A wheeled greenhouse machine stands on four legs. Low down on each long side, a member ties two legs together and carries one end of a blower shelf.

- The facing leg surfaces are 1120 mm apart. The legs are 40 mm wide across the machine, and the member is centred on them.
- Its top must lie 195 mm above the floor.
- Two shelf supports rest on top and are held by M6 screws, 494 and 660 mm from the left-hand leg. The fitters want to shift them along when another blower is used.
- The shelf's load on the worse side is 60 N, near the middle. Sag must stay under 2 mm.
- It must keep the legs from spreading when the machine is pushed over rough concrete.
- Damp air, peat dust.
- 20 a year.

The shelf supports have to shift, so I want a slot along the whole top and not a row of holes. A 30 x 30 mm aluminium slotted profile gives that. It comes anodised, which suits the damp, and a square saw cut at each end is the only work.

The length is 1120 mm, leg face to leg face, so the ends butt against the legs and corner brackets can sit in the slots.

For stiffness I take I = 3.3 cm⁴ and put the whole 60 N at mid-span: 60 x 1120³ / (48 x 70 000 x 33 000) = 0.8 mm, inside the 2 mm allowed. The stress is about 8 MPa. A 40 mm profile would be stiffer, but nothing here needs it. The 30 mm width also stays within the 40 mm legs.

The model, in FreeCAD:

```python
"""Long rail, drawn on end: z runs along it from the left-hand leg's face, and any of its four alike sides can be the top."""

import FreeCAD as App
import Part
from FreeCAD import Vector


class S30:
    size = 30
    slot = 6.4
    lip = 2.2
    cavity = 7
    shoulder = 8.4
    floor = 5.5
    core = 5
    void = 9
    wall = 1.8
    corner = 2


LEG_X = 600
RAIL_L = 2 * LEG_X - 80
Z = Vector(0, 0, 1)


def rounded_square(size, radius):
    half = size / 2
    flat = half - radius
    side = Part.makeLine(Vector(half, -flat, 0), Vector(half, flat, 0))
    arc = Part.makeCircle(radius, Vector(flat, flat, 0), Z, 0, 90)
    edges = [edge.rotated(Vector(), Z, angle) for angle in (0, 90, 180, 270) for edge in (side, arc)]
    return Part.Face(Part.Wire(edges))


def profile_section(series):
    half = series.size / 2
    root = series.cavity - series.shoulder + series.floor
    flank = [(series.floor, root), (series.shoulder, series.cavity), (half - series.lip, series.cavity), (half - series.lip, series.slot / 2), (half, series.slot / 2)]
    void = half - series.wall - series.void

    points = [Vector(u, -v, 0) for u, v in flank] + [Vector(u, v, 0) for u, v in flank[::-1]]
    slot = Part.Face(Part.makePolygon(points + points[:1]))
    cuts = [slot.rotated(Vector(), Z, angle) for angle in (0, 90, 180, 270)]

    cuts.append(Part.Face(Part.Wire(Part.makeCircle(series.core / 2))))

    offset = series.void + void / 2
    for x in (-offset, offset):
        for y in (-offset, offset):
            cuts.append(rounded_square(void, 1).translated(Vector(x, y, 0)))

    return rounded_square(series.size, series.corner).cut(cuts).Faces[0]


series = S30
length = RAIL_L

bar = profile_section(series).extrude(Vector(0, 0, length))

result = bar
Part.show(result)
```
